Needed: the small front wheel of a household cleaning robot, 200,000 a year. It rolls behind a swivelling fork and has to let the robot spin on the spot without scrubbing the floor.

1. It turns on a fixed 3 mm steel pin whose axis is 12 mm above the floor.
2. The fork's slot is 23 mm wide at its mouth and 22.6 mm at its roof, centred on the wheel. Its roof is 13 mm above the pin's axis and its front wall 13.2 mm ahead of it.
3. It carries 20 N at up to 0.3 m/s, forward and backward.
4. Floors are wood, tile and rugs, often wet and gritty. No lubricant may reach them.

The axle height fixes the diameter at 24 mm. Within the slot I make the wheel 22 mm wide, to spread the load on rugs, but crown it: the radius falls from 12 mm in the middle to 11 mm at the ends. On a hard floor only the middle touches, so the wheel pivots on a small patch when the fork swivels.

PA6 runs dry on a steel pin and wears well. The bore is 3.2 mm in the middle and opens by 0.3 mm toward both ends, which lets the mould's cores draw. At 0.3 m/s the wheel turns four times a second, an easy duty for a dry bearing.

A solid barrel this thick would sink as it cooled. I core it from both sides down to a 2 mm web, with a 6.4 mm hub round the pin. The cores draw straight, so the rim is thicker in the middle than at its ends, by the height of the crown and the cores' draft. A 3 mm crown over 15 mm cores would make it 4.7 mm thick there, and it would sink or hold voids just where it runs. So the crown is only 1 mm high and the cores are 19 mm across; the rim grows from 1.5 mm at the ends to 2.7 mm in the middle. Twenty-four shallow grooves, 0.4 mm deep, give the crown some bite so that it rolls instead of sliding.

The part in OpenSCAD (millimetres):

```openscad
// Caster wheel, drawn with the pin's axis upright along z and the origin in its middle; in the robot the axis lies level and +z points to the left.

$fn = 192;

SIDES = [1, -1];  // left, right
PLAY = 0.2;  // running fit of moulded pieces

CASTER_D = 24;
CASTER_W = 22;
CASTER_GROOVES = 24;
CASTER_PIN = [3, 30];
d = CASTER_D;
width = CASTER_W;
crown = 1;  // low, because the straight cores leave the rim thicker under it
bore = CASTER_PIN[0] + PLAY;
grooves = CASTER_GROOVES;

half = width / 2;
r = d / 2;
eps = 0.01;

crown_r = (half * half + crown * crown) / (2 * crown);  // radius of the crown's arc
crown_angle = asin(half / crown_r);
crown_steps = 32;

module section() {
    polygon(concat(
        [[bore / 2 + 0.15, -half]],
        [for (i = [0 : crown_steps])
            let (a = crown_angle * (2 * i / crown_steps - 1))
            [r - crown_r + crown_r * cos(a), crown_r * sin(a)]],
        [[bore / 2 + 0.15, half], [bore / 2, 0]]
    ));
}

// A ring-shaped pocket from the upper face down to a height; it narrows toward its floor by the draft.
module pocket(outer_d, inner_d, start, end, draft) {
    lean = (start - end) * tan(draft);
    flare = eps * tan(draft);
    rotate_extrude()
        polygon([
            [inner_d / 2 + lean, end],
            [outer_d / 2 - lean, end],
            [outer_d / 2 + flare, start + eps],
            [inner_d / 2 - flare, start + eps]
        ]);
}

module roller() {
    difference() {
        rotate_extrude() section();
        for (way = SIDES)
            rotate([way > 0 ? 0 : 180, 0, 0])
                pocket(d - 2 * crown - 3, bore + 3.2, half, 1, 1);
        if (grooves > 0)
            for (k = [0 : grooves - 1])  // tread on the crown
                rotate([0, 0, 360 * (k + 0.5) / grooves])
                    translate([r - 0.4, -0.4, -half])
                        cube([d - (r - 0.4), 0.8, width]);
    }
}

roller();
```
